This lid closes a battery tray and must also lock the pack in its box. The tray is 72.8 × 74 mm outside, with 1.8 mm walls and 3 mm corners. The pack slides upward along a 3 mm metal plate, lid toward the plate, held 1.05 mm off it by soft pads.

Measure y from the plate's lower edge, level with the pack's lower end, and z from the plate's face. The plate has a catch window 24 mm wide, from y = 8.5 to 18. Three cells, 18.4 mm in diameter and 65 long, lie across the lid at y = 12.5, 31.1 and 49.7, z = 14.2. A circuit board 65 wide and 1.6 thick stands at y = 62; its socket, 24 wide and in the middle, takes the plug's push and pull. The socket, from z = 4 to 12, sits in a notch in the tray's upper wall, open toward the lid. A second notch, in the middle of the lower wall, 23.4 wide and open from the lid up to z = 6.45, gives a catch room to bend.

The pack weighs 0.35 kg. A thumb must release it from below, thousands of times. Flame-retardant material is required. 1,000 a year.

Catch, cell seats and lid can be one moulding, in flame-retardant PC-ABS. The lid itself is 1.8 mm thick, like the tray's wall, with a low tongue that finds the tray for welding.

The catch is a tongue 22 mm wide and 32 mm long, cut free by 1.4 mm slots. Its tip stands 4 mm below the pack for the thumb. The barb, 19 mm from the root, reaches 1.2 mm into the plate's window and slopes on its upper side, so the pack clicks in by itself. Bending it clear strains the root by 1.5 × 2.4 × 1.2 / 19² = 1.2 %. The tongue is 2.4 mm thick, thicker than the lid. With a modulus of 2,400 MPa the thumb needs about 16 N. Each slot's end at the root is fully rounded, with a radius of 0.7 mm, because thousands of bends can start cracks from sharp corners there.

Two ribs carry round seats for the cells and run on as card slots for the board. Two more stand beside the socket and take the plug's force. The upper edge is bevelled to find its way along the plate.

CAD program (CadQuery, mm):

```python
"""Battery lid. The brief's metal plate is called the chassis here: its lower edge lies at y = 394, its face at z = 0."""

import math
import cadquery as cq

DRAFT = 1
BOND = 0.05
BOARD = 1.6
CHASSIS_BOTTOM = 394
BATTERY = (-36.4, CHASSIS_BOTTOM, 36.4, 468)
BATTERY_WALL = 1.8
CELL_LONG = 65
CELL_PITCH = 18.6
CELL_Y = 406.5
CELL_Z = 14.2
GUARD_Y, CONTACT_Z, GUARD_PLAY = 456, 8, 0.05
CRADLE_X, CARD_RIB_X, RIB = 20, 14, 1.6  # the cells' cradles run on as card slots for the protection board; two more stand beside its socket
LATCH_HALF = 11
LATCH_ROOT = 422
LATCH_THICK = 2.4
LATCH_BARB_Y = 403
LATCH_BARB = 1.2
BATTERY_LEAD = 1.5
CUSHION = (6, 18, 1.5)


def inset(rectangle, by):
    """A rectangle (x0, y0, x1, y1), moved inward."""
    x0, y0, x1, y1 = rectangle
    return x0 + by, y0 + by, x1 - by, y1 - by


def drafted(rectangle, z0, z1, angle=DRAFT):
    """A prism on a rectangle at z0 that leans inward on its way to z1."""
    x0, y0, x1, y1 = rectangle
    lean = 2 * (z1 - z0) * math.tan(math.radians(angle))
    return (
        cq.Workplane("XY", origin=((x0 + x1) / 2, (y0 + y1) / 2, z0))
        .rect(x1 - x0, y1 - y0)
        .workplane(offset=z1 - z0)
        .rect(x1 - x0 - lean, y1 - y0 - lean)
        .loft(ruled=True)
    )


def slab(rectangle, z0, z1, radius=0):
    """An upright block on a rectangle, with rounded corners if a radius is given."""
    x0, y0, x1, y1 = rectangle
    block = cq.Workplane("XY", origin=(x0, y0, z0)).box(x1 - x0, y1 - y0, z1 - z0, centered=False)
    return block.edges("|Z").fillet(radius) if radius else block


LID_Z = 0.7 * CUSHION[2]
LID_TOP = LID_Z + BATTERY_WALL
CELL_PLACES = [(CELL_Y + row * CELL_PITCH, CELL_Z + layer * CELL_PITCH) for row, layer in ((2, 0), (1, 0), (0, 0), (0, 1), (1, 1), (2, 1))]  # in the order of the circuit
SOCKET_SIZE = (24, BATTERY[3] - GUARD_Y - BOARD, 8)
GUARD_Z = LID_TOP + 1.5


def cradles(x, start, z0, z1, slot_floor):
    """Two ribs from z0 toward z1, with a seat for each cell and a card slot for the protection board."""
    left, right = [drafted((at - RIB / 2, start, at + RIB / 2, GUARD_Y + BOARD + 5), z0, z1) for at in (-x, x)]
    slot = drafted((-CELL_LONG / 2, GUARD_Y - GUARD_PLAY, CELL_LONG / 2, GUARD_Y + BOARD + GUARD_PLAY), slot_floor, z1, -DRAFT / 2)
    ribs = left.union(right).cut(slot)
    for y, z in CELL_PLACES:
        ribs = ribs.cut(cq.Workplane("YZ", origin=(-40, y, z)).circle((CELL_PITCH + 0.02) / 2).extrude(80))
    return ribs


slot, tip, slot_r = LATCH_HALF + 1.4, BATTERY[1] - 4, 0.7  # the slots' ends are fully rounded, so that no crack starts at the latch's root
slots = (
    cq.Workplane("XY", origin=(0, BATTERY[1], LID_Z))
    .pushPoints([(-slot + slot_r, 0), (slot - slot_r, 0)])
    .slot2D(2 * (LATCH_ROOT - BATTERY[1]), 2 * slot_r, 90)
    .extrude(BATTERY_WALL)
)
lid = (
    slab(BATTERY, LID_Z, LID_TOP, 3)
    .union(slab((-LATCH_HALF, tip, LATCH_HALF, LATCH_ROOT), LID_Z, LID_TOP, 3))
    .cut(slots)
)

# its nose is bevelled, to find the chassis
nose = (
    cq.Workplane("YZ")
    .polyline([(BATTERY[3] - 2 * BATTERY_LEAD, LID_Z), (BATTERY[3], LID_Z), (BATTERY[3], LID_Z + BATTERY_LEAD - 0.2)])
    .close()
    .extrude(BATTERY[2], both=True)
)
lid = lid.cut(nose)

# the latch is thicker than the lid
lid = lid.union(slab((-LATCH_HALF, tip, LATCH_HALF, LATCH_ROOT + 8), LID_TOP, LID_Z + LATCH_THICK, 3))

# a tongue that finds the tray for welding
tongue = (
    slab(inset(BATTERY, BATTERY_WALL + 0.1), LID_TOP, LID_TOP + 1.5, 3 - BATTERY_WALL - 0.1)
    .cut(slab(inset(BATTERY, BATTERY_WALL + 1.2), LID_TOP, LID_TOP + 1.5, 0.6))
    .cut(slab((-slot - 4, tip, slot + 4, BATTERY[3]), LID_TOP, LID_TOP + 1.5))
)
lid = lid.union(tongue)

cell_ribs = cradles(CRADLE_X, BATTERY[1] + 1, LID_TOP, LID_TOP + 6, GUARD_Z)
lid = lid.union(cell_ribs.intersect(slab(inset(BATTERY, BATTERY_WALL + 0.6), LID_TOP, 20)))

# they take the plug's push and pull
lid = lid.union(cradles(CARD_RIB_X, CELL_PLACES[0][0], LID_TOP, CONTACT_Z + SOCKET_SIZE[2] / 2, GUARD_Z))

# shuts the tray's notch under the socket
lid = lid.union(
    drafted(
        (-SOCKET_SIZE[0] / 2 - 0.4, BATTERY[3] - BATTERY_WALL, SOCKET_SIZE[0] / 2 + 0.4, BATTERY[3]),
        LID_TOP,
        CONTACT_Z - SOCKET_SIZE[2] / 2 - BOND,
    )
)

# the barb, with its lead-in toward the top
barb = (
    cq.Workplane("YZ")
    .polyline([(LATCH_BARB_Y, LID_Z), (LATCH_BARB_Y, -LATCH_BARB), (LATCH_BARB_Y + 1.5, -LATCH_BARB), (LATCH_BARB_Y + 6, LID_Z)])
    .close()
    .extrude(LATCH_HALF - 1, both=True)
)
result = lid.union(barb)
```
